A light spring is needed to swing a breaker's trip lever back behind its latch after each trip.

The lever turns on a hub of 4.2 mm diameter that stands 1.7 mm above its face; the case wall is 3.2 mm above that face, and a boss on the wall, also of 4.2 mm diameter, ends 0.15 mm short of the hub. The spring acts between two pegs. One is a 3 mm post on the part that carries the latch, 7 mm from the hub's axis and 1.5 mm above the lever's face. The other is a 1.6 mm peg on the lever, 7.5 mm from the axis and 2.3 mm high. They are 63° apart at rest.

Tripping brings them 7.5° closer on overload, and up to 28° in a short circuit. A bimetal with little force does the overload trip, so the spring may resist with at most 1 N·mm at 7.5°. At rest it should give at least 0.6 N·mm. It works 20,000 times, between -25 and 55 °C. Order quantity: 200,000 a year.

The window for the torque is narrow: 0.6 N·mm at rest and no more than 1 N·mm when the latch lets go. A torsion spring on the lever's hub meets it with few turns.

It is coiled from 0.3 mm spring steel wire at a mean diameter of 5.2 mm, with 2.5 turns as fitted. The legs, 5.6 and 6.6 mm long to their pegs, bend too, and count as (5.6 + 6.6) / (3π × 5.2) = 0.25 turn more. That gives 206,000 × 0.3⁴ / (64 × 5.2 × 2.75) = 1.82 N·mm per radian. Wound up by 20° at rest, it holds the lever with 0.64 N·mm; at 27.5° it resists with 0.87 N·mm. In a short circuit it reaches 48° and 1.53 N·mm, and the wire sees 32 × 1.53 / (π × 0.3³) = 580 MPa, which is moderate for spring wire.

The inside is 4.9 mm, so the coils stay clear of the 4.2 mm hub as they tighten. They are only 1.3 mm long. The lower leg therefore meets the short post, and the upper one the taller peg. Both legs run 1.2 mm past the middle of their pegs.

A boss of 4.2 mm on the wall doesn't hold the spring down, as it fits inside the coils: they can slide 1.9 mm between the lever's face and the wall, and the post is only 1.5 mm high, so a leg can slip off. The case's designer is therefore asked to widen this boss to 6 mm, so that it covers the coils, which are 5.5 mm across. It still clears the lever's peg by 3.7 mm. That leaves the coils 0.55 mm of play, and both legs stay on their pegs: the lower one reaches at most 0.85 mm above the lever's face, and the upper one 1.85 mm, where its peg is 2.3 mm high.

CAD program (FreeCAD, mm):

```python
"""Trip spring, drawn as fitted: wound up by 20°, so it is coiled with 20° less.

Z is the hub's axis. Z = 0 is the middle of the lower leg's wire, 0.4 mm above the lever's face.
The pegs stand turned by 24°, as with the breaker off.
"""

import FreeCAD as App
import Part
from FreeCAD import Vector
from math import acos, atan2, degrees, radians, sin

PLATE_OPEN = 24
POST_R = 7
POST_ANGLE = 63
POST_D = 3

Z = Vector(0, 0, 1)


def turned(point, angle):
    return App.Rotation(Z, angle).multVec(point)


def polar(radius, angle):
    return turned(Vector(radius, 0, 0), angle)


POST = polar(POST_R, POST_ANGLE)
PEG = Vector(7.5, 0, 0)
TRIP_SPRING = 0.3, 2.6, 0.4, 2, (turned(POST, PLATE_OPEN), POST_D), (turned(PEG, PLATE_OPEN), 1.6)


def torsion_legs(wire, radius, pitch, turns, first, second):
    """Where the coils begin, how far they run and how long each leg is, so that the legs lie on their pegs."""
    leans = [degrees(acos((radius + (wire + d) / 2) / at.Length)) for at, d in (first, second)]
    start = degrees(atan2(first[0].y, first[0].x)) + leans[0]
    end = degrees(atan2(second[0].y, second[0].x)) - leans[1]
    legs = [at.Length * sin(radians(lean)) + 1.2 for (at, _), lean in zip((first, second), leans)]
    return start, (end - start) % 360 + 360 * turns, legs


def torsion_path(spring):
    start, angle, legs = torsion_legs(*spring)
    radius, pitch = spring[1:3]
    coils = Part.makeHelix(pitch, pitch * angle / 360, radius).Edges[0]
    coils_start = coils.valueAt(coils.FirstParameter)
    coils_end = coils.valueAt(coils.LastParameter)
    path = Part.Wire([
        Part.makeLine(coils_start - polar(legs[0], 90), coils_start),
        coils,
        Part.makeLine(coils_end, coils_end + polar(legs[1], angle + 90)),
    ])
    return path.rotated(Vector(0, 0, 0), Z, start)


path = torsion_path(TRIP_SPRING)
diameter = TRIP_SPRING[0]

leg = path.Edges[0]
profile = Part.Wire(Part.makeCircle(
    diameter / 2, leg.valueAt(leg.FirstParameter), leg.tangentAt(leg.FirstParameter)))

# solid, Frenet
result = path.makePipeShell([profile], True, True)
Part.show(result)
```
